- Front skin of a self-driving floor scrubber. When it touches something it must move and trip two switches.
- Datums: floor, centre line, and this skin's front face on the centre line, 44 mm up. Sizes are sideways, back, up.
- It hangs on six buffers of 40 Shore A rubber, 12 mm across, with M4 threads. Four, 17 mm long, face outward at ±266: two at 85 back, 120 up, and two at 97 back, 77 up. Two, 10 mm long, face up at ±133, 75 back, 160 up.
- Switch plungers at ±186, 100 up, with tips 12.8 back. They trip after 0.3 mm and can go 2 mm further.
- Side covers follow behind it and leave room for 1 mm of travel.
- Side brushes turn below at ±210, 69 back. Their motors are 52 mm across.
- A low lidar needs an opening 82 mm wide in the top, from 48 back.
- Knocks at walking pace, wet floors; 1,500 a year.

The skin must be light enough for soft buffers and stiff enough to pass a touch to both switches. I take ABS, 3.5 mm thick, injection moulded in one piece round the nose and pulled vertically.

Its inner face stands about 0.4 mm ahead of the plungers. In shear the six buffers give about 22 N/mm, taking 0.45 MPa for soft rubber. So some 15 N moves the skin by the 0.7 mm that closes this gap and trips a switch. With 1 mm of travel only 0.3 mm would be left, which the spread of the moulding, the frame and the side covers can use up, and then a touch trips nothing. So this skin's edges along the covers are cut back by 1 mm more. That makes 2 mm of travel and leaves 1.3 mm after the trip, which the switches can take. I also ask the switches' designer for slots in their feet that let them move 1 mm forward or back, and each gap is set to 0.4 mm at assembly, with this skin in place.

Two neighbours would stop the skin sooner than the covers do. The side frames' front top corners stand 1.5 mm behind it, so I ask their designer to round them by 16 mm instead of 8, which leaves 3 mm. The sweeper, when fully raised, has its belt guard 0.7 mm behind the skin's face and its actuator right against the rear edge of the skin's top. So I ask its designer to park it with the actuator 5 mm out. That leaves 2.9 mm at the guard and 5 mm at the actuator, and the parked roller still clears the floor by 23 mm instead of 28.

Two bosses come down onto the upward buffers, with 3 mm of plastic under the screw heads. The side buffers meet flat pads, which run on along the pull until they fade into the wall, so the mould needs no slides. The four countersunk side holes cross the pull and are drilled afterwards.

The lower edge rises from about 27 mm in the middle to 51 mm at the sides, over the side brushes.

The model, in build123d:

```python
"""Bumper."""

import functools
import math
from build123d import *

WALL = 3.5  # large covers
SEAM = 0.5  # each cover stands back so far from a seam
TRAVEL = 2  # this skin can move back so far before it meets the side covers
SIDES = (1, -1)  # left, right
BASE = [(10, 0, [(0, -9, 2400), (271, 13, 52), (277, 210, 2000), (277, 620)]), (112, 0.212, [(0, -6, 2400), (268, 16, 52), (274, 210, 2000), (273, 620)]),
        (145, 0.315, [(0, 22, 2200), (248, 43, 45), (269, 300, 1500), (266, 620)]), (147.5, 0.315, [(0, 80, 1500), (170, 94, 20), (185, 300, 1500), (185, 620)])]
NOSE_SEAM = [(62, 200), (93, 144), (120, 51), (130, 15)]
RAIL_EDGE = [(262, 10), (228, 174), (228, 640)]
BUMPER_FOOT = 51
BUMPER_CHIN = 30
NECK = (197, 108, 208)  # half width, front, top
WELL = (41, 48, 113, 152)  # under the low lidar: half width, from, to, underside
NOSE_SCREW = (133, 75)
NOSE_BAR_TOP = 150
NOSE_MOUNT = 10
NOSE_SEAT = NOSE_BAR_TOP + NOSE_MOUNT
BRUSH_FLANGE_X = 249
BUMPER_SIDE_SCREWS = [(266, 85, 120, 270, BRUSH_FLANGE_X), (266, 97, 77, 271.5, BRUSH_FLANGE_X)]
CUT = Mode.SUBTRACT
X = Vector(1, 0, 0)
Z = Vector(0, 0, 1)
PLAN, SIDE, FRONT = Plane.XY, Plane.YZ, Plane.XZ  # sketches in (x, y), (y, z), (x, z)


def tan(angle):
    return math.tan(math.radians(angle))


def both(half):
    """A symmetric outline from its right half."""
    return [*half, *((-p[0], *p[1:]) for p in reversed(half) if p[0])]


def rect(u0, u1, v0, v1, r=0):
    return [(u0, v0, r), (u1, v0, r), (u1, v1, r), (u0, v1, r)]


def inset(points, by):
    """The outline of corners (u, v, radius) moved inward, by one amount or by one for each side."""
    spots = [Vector(p[0], p[1]) for p in points]
    hand = math.copysign(1, sum(a.cross(b).Z for a, b in zip(spots, spots[1:] + spots[:1])))
    by = list(by) if isinstance(by, (list, tuple)) else [by] * len(points)
    moved = []
    for k, p in enumerate(points):
        a, b = (spots[k] - spots[k - 1]).normalized(), (spots[(k + 1) % len(spots)] - spots[k]).normalized()
        turn = a.cross(b).Z * hand
        shift = (b * by[k - 1] - a * by[k]) / turn if abs(turn) > 1e-3 else Z.cross(a) * hand * by[k]
        radius = max(p[2] - math.copysign(1, turn) * (by[k - 1] + by[k]) / 2, 0.4) if len(p) > 2 and p[2] else 0
        moved.append((p[0] + shift.X, p[1] + shift.Y, radius))
    return moved


def path(points, closed=True):
    """Lines through (point, radius) corners, each corner rounded by its radius."""
    corners = []
    for k, (p, r) in enumerate(points):
        if not r or not closed and k in (0, len(points) - 1):
            corners.append((p, None, p))
            continue
        a, b = (points[k - 1][0] - p).normalized(), (points[(k + 1) % len(points)][0] - p).normalized()
        half = math.acos(a.dot(b)) / 2
        corners.append((p + a * r / math.tan(half), p + (a + b).normalized() * (r / math.sin(half) - r), p + b * r / math.tan(half)))
    edges = []
    for k, (start, middle, end) in enumerate(corners):
        if middle is not None:
            edges.append(Edge.make_three_point_arc(start, middle, end))
        following = corners[(k + 1) % len(corners)][0]
        if (closed or k < len(corners) - 1) and (following - end).length > 1e-5:
            edges.append(Edge.make_line(end, following))
    return Wire(edges)


def outline(plane, points, at=0):
    """A closed sketch of corners (u, v) or (u, v, radius), on a plane moved by at."""
    return path([(plane.from_local_coords((p[0], p[1], at)), p[2] if len(p) > 2 else 0) for p in points])


def slab(plane, points, start, end, draft=0):
    """An outline extruded from start to end; with draft it narrows toward end."""
    if draft:
        return stack(plane, [(start, points), (end, inset(points, abs(end - start) * tan(draft)))])
    return Solid.extrude(Face(outline(plane, points, start)), plane.z_dir * (end - start))


def ruled(sections):
    """A straight loft whose flat sides are true planes."""
    flat = lambda f: Face(Wire.make_polygon([e @ 0 for e in f.outer_wire().order_edges()])) if f.geom_type != GeomType.PLANE and f.is_planar else f
    return Solid(Shell([flat(f) for f in Solid.make_loft(sections, True).faces()])).fix()


def stack(plane, levels, straight=True):
    """A loft through (height, outline) levels."""
    return (ruled if straight else Solid.make_loft)([outline(plane, points, at) for at, points in levels])


def block(x0, x1, y0, y1, z0, z1):
    return Solid.make_box(abs(x1 - x0), abs(y1 - y0), abs(z1 - z0), Plane((min(x0, x1), min(y0, y1), min(z0, z1))))


def rod(at, way, d, length, d_end=None):
    """A cylinder or a cone from a point along a direction."""
    plane = Plane(tuple(at), z_dir=tuple(way))
    return Solid.make_cone(d / 2, d_end / 2, length, plane) if d_end not in (None, d) else Solid.make_cylinder(d / 2, length, plane)


def turned(profile, plane=PLAN):
    """A profile of (radius, height) corners revolved about the plane's normal."""
    return plane.location * Solid.revolve(Face(outline(FRONT, profile)), 360, Axis.Z)


def flipped(shape, side=-1):
    return shape.mirror(Plane.YZ) if side < 0 else shape


def pair(shape):
    return [shape, flipped(shape)]


def boss(plane, u, v, start, length, d=9):
    """A drafted boss from its tip at start toward the wall."""
    return rod(plane.from_local_coords((u, v, start)), plane.z_dir * math.copysign(1, length), d, abs(length), d + 2 * abs(length) * tan(0.6))


def hole(plane, u, v, start, length, d):
    return rod(plane.from_local_coords((u, v, start)), plane.z_dir * math.copysign(1, length), d, abs(length))


def across(points, x0=-400, x1=400):
    return slab(SIDE, points, x0, x1)


def moved_by(points, dy, dz=0):
    return [(p[0] + dy, p[1] + dz, *p[2:]) for p in points]


def side_pads(screws, room, way):
    """Flats for the side buffers inside the skin, each run along the pull until it fades into the wall."""
    upright = lambda x, y, z: slab(PLAN, rect(x - 90 * tan(0.6), 300, y - 6.4, y + 8), z + 90, z - 7, 0.6)
    return [flipped(upright(x, y, z) if way == Z else block(x, 300, y - 5, y + 90, z - 5, z + 5), s) & room for x, y, z, *_ in screws for s in SIDES]


def side_seats(screws):
    """Where the heads of the screws across a cover's side walls lie, and the way out."""
    return [(Vector(s * seat, y, z), X * s) for x, y, z, seat, _ in screws for s in SIDES]


def sinks(seats, d=4, depth=9):
    """Clearance holes, countersunk 90 degrees."""
    r, head = d * 0.5625, d * 1.12
    return [turned([(0, -depth), (r, -depth), (r, r - head), (head, 0), (head, 9), (0, 9)], Plane(at, z_dir=way)) for at, way in seats]


def sloped(z0, slope, points, drop=0):
    """An outline, given in plan, on the plane z = z0 + slope y."""
    return outline(Plane((0, 0, z0 - drop), (1, 0, 0), (0, -slope, 1)), [(p[0], p[1] * math.hypot(1, slope), *p[2:]) for p in points])


@functools.cache
def base(d):
    """The lower body, d inside the skin."""
    shifts = [(d, d), (d, d / 4), (d * 0.7, d), (0, d * 1.05)]
    return ruled([sloped(z0, slope, inset(both(half), by), drop) for (z0, slope, half), (by, drop) in zip(BASE, shifts)])


def flank(by=0):
    """What the side covers take of the left side; by moves the seams into it."""
    return across([*moved_by(NOSE_SEAM, by), (640, 15), (640, 400), (62 + by, 400)], 100, 400) & slab(PLAN, [*moved_by(RAIL_EDGE, by), (400, 640), (400, 10)], 0, 450)


def under_bumper(by=0):
    return slab(FRONT, both([(0, BUMPER_CHIN - 11 + by, 1050), (268, BUMPER_FOOT + by), (420, BUMPER_FOOT + by), (420, -100)]), 100, -700)


def well_outline(by=0):
    return inset(rect(-WELL[0], WELL[0], WELL[1], 200, 6), by)


@functools.cache
def bumper_body(d):
    half, front, top = NECK
    return base(d) + slab(PLAN, inset(both([(0, front - 8, 2000), (half + 2, front + 5, 10), (half + 2, 300)]), d), 150, top - d, 2)


@functools.cache
def bumper_moulding():
    with BuildPart() as p:
        add(bumper_body(0) & slab(PLAN, both([(300, -50), (300, 172), (NECK[0] - 11, 172), (NECK[0] - 11, NECK[1] + 16)]), 0, 300))
        add(bumper_body(WALL), mode=CUT)
        add(side_pads(BUMPER_SIDE_SCREWS, base(WALL / 2), Z))
        add([*pair(flank(SEAM - TRAVEL)), under_bumper(), slab(PLAN, well_outline(), 140, 220)], mode=CUT)
        add([boss(PLAN, s * NOSE_SCREW[0], NOSE_SCREW[1], NOSE_SEAT, 40, 13) & base(WALL / 2) for s in SIDES])
        add([tool for s in SIDES for tool in (boss(PLAN, s * NOSE_SCREW[0], NOSE_SCREW[1], NOSE_SEAT + 3, 40, 8.4), hole(PLAN, s * NOSE_SCREW[0], NOSE_SCREW[1], NOSE_SEAT - 1, 6, 4.5))], mode=CUT)
    return p.part


with BuildPart() as p:
    add(bumper_moulding())
    add(sinks(side_seats(BUMPER_SIDE_SCREWS)), mode=CUT)

result = p.part
```
